- Lower hinge eye of a swing-out support arm on a bench machine. There are two arms, mirror images of each other, and one design should serve both: 800 a year.
- Datum: the hinge axis. "Back" is along the arm, "out" is away from the machine.
- Arm: a flat underside 19 mm above the bench, from 51 to 99 mm back. M5 threads at 83 back, 4 out, and at 68 back, 27 out.
- An M6 glide stud enters the arm at 62 back, 6 out, with its lock nut below this part. With work on the arm it carries about 740 N.
- Hinge pin: its 11.85 mm shank ends in a shoulder level with the arm's underside, then a spigot 9.5 mm across and 4.5 mm long. A 15 mm washer is screwed against it from below.
- A wave washer round the pin pushes down with 60 N.
- A levelling foot, 30 mm across, stands 30 back and 33 inward.

One flat piece without countersinks can be turned over, so the same lug fits both arms. It is laser-cut from 5 mm S355, tumbled and powder-coated. The eye must be plugged for the coating: a coat of 0.06 to 0.1 mm a side would take 0.12 to 0.2 mm of its 0.2 mm of play on the spigot.

The eye is 9.7 mm, which passes the spigot but not the shank. The screw therefore draws the lug up against the pin's shoulder. As the lug is 0.5 mm thicker than the spigot is long, the washer clamps the lug and not the pin's end.

From the arm's pad to the axis the lug reaches 51 mm. If it alone took the wave washer's 60 N, the moment would be 3.1 N·m. On a section of 54.7 × 5 mm that is 13 MPa.

The glide's load is no bending load, because the lug lies flat between lock nut and arm there. Holes of 5.5 mm take the two M5 screws, and one of 6.6 mm the stud. The inner edge, 15.7 mm from the axis, clears the levelling foot by 2.3 mm.

CAD program (CadQuery, mm):

```python
"""Hinge lug. The lower eye of the hinge. It lies about its middle plane, and is turned over for the far arm.
It is drawn for the near arm, on the -y side: the hinge axis is at x = 434, y = -92, back is -x and out is -y."""

from math import acos, atan2, cos, hypot, sin
import cadquery as cq

CLEARANCE = {3: 3.4, 4: 4.5, 5: 5.5, 6: 6.6, 8: 9}
ARM_X1 = 415
ARM_HALF = 131
PIVOT_X = 434
PIVOT_Y = 92
PIVOT_EYE = 15.7
LUG_T = 5
LUG_X0 = 340
LUG_EYE = 9.7
LUG_SCREWS = ((351, 96), (366, 119))
HINGE_GLIDE = (372, 98)


def eye_strap(x0, half):
    """A strip along the near arm, from x0 to an eye round the pivot; its outer corner runs in to the eye along a tangent."""
    corner = (ARM_X1 + 3, -half)
    dx, dy = corner[0] - PIVOT_X, corner[1] + PIVOT_Y
    turn = atan2(dy, dx) + acos(PIVOT_EYE / hypot(dx, dy))
    touch = (PIVOT_X + PIVOT_EYE * cos(turn), PIVOT_EYE * sin(turn) - PIVOT_Y)
    inner = PIVOT_EYE - PIVOT_Y
    return (
        cq.Workplane("XY")
        .moveTo(PIVOT_X, inner)
        .lineTo(x0, inner)
        .lineTo(x0, -half)
        .lineTo(*corner)
        .lineTo(*touch)
        .threePointArc((PIVOT_X + PIVOT_EYE, -PIVOT_Y), (PIVOT_X, inner))
        .close()
    )


lug = eye_strap(LUG_X0, ARM_HALF).extrude(LUG_T / 2, both=True)
for d, places in ((CLEARANCE[5], LUG_SCREWS), (CLEARANCE[6], [HINGE_GLIDE]), (LUG_EYE, [(PIVOT_X, PIVOT_Y)])):
    holes = (
        cq.Workplane("XY")
        .pushPoints([(x, -y) for x, y in places])
        .circle(d / 2)
        .extrude(LUG_T, both=True)
    )
    lug = lug.cut(holes)

result = lug
```
